The inner socket of a hand prosthesis is a thin plastic shell that touches the stump all day. Three of these threads let it be screwed into the hand and taken out for cleaning.
- Shell: HDPE, 2 mm thick, softens with heat. Holes may be drilled to suit.
- M3 screws come from outside; their tips stop 0.2 mm short of the skin face.
- Outside the shell, each thread may stand in a slot 5.4 mm wide and 1.6 mm high. It slides along this slot when the socket is drawn out.
- Nothing may be felt on the skin side.
- One may have to take a whole 110 N pull outward, and mustn't turn with its screw.
- Sweat and washing.
- 600 a year.

The screw pulls outward, so the head belongs on the skin side, where the pull seats it deeper. A 90 degree countersunk head lets it sink flush into the warm HDPE. It is 6.6 mm across at its widest, and rim and thread mouth are both broken so that the skin feels no edge.

At 110 N the head presses the plastic with about 6 MPa over its projected ring of 18 mm², well under HDPE's yield.

The shank is 4.59 mm and knurled. The softened wall closes round the knurl and stops it turning. The nut is 3.2 mm long and stands 1.2 mm out of the shell, which leaves 0.4 mm above it and on each side in the slot. That length also gives the M3 thread about one diameter of grip. I turn it from 316 stainless because of sweat.

The part in OpenSCAD (millimetres):

```openscad
// Socket nut. z = 0 on the skin side, where the head's rim and the thread's mouth are broken.

$fn = 96;

LEAD_IN = 0.3;
M3 = 3;
NUT_D = 4.59;
NUT_L = 3.2;
NUT_HEAD_D = 7;
NUT_EDGE = 0.2;

rim = NUT_HEAD_D / 2 - NUT_EDGE;
mouth = M3 / 2 + NUT_EDGE;

module nut() {
    rotate_extrude()
        polygon([
            [mouth, 0],
            [rim - NUT_EDGE / 2, 0],
            [rim, NUT_EDGE / 2],
            [rim, NUT_EDGE],
            [NUT_D / 2, (NUT_HEAD_D - NUT_D) / 2],
            [NUT_D / 2, NUT_L - LEAD_IN],
            [NUT_D / 2 - LEAD_IN, NUT_L],
            [M3 / 2, NUT_L],
            [M3 / 2, NUT_EDGE],
        ]);
}

nut();
```
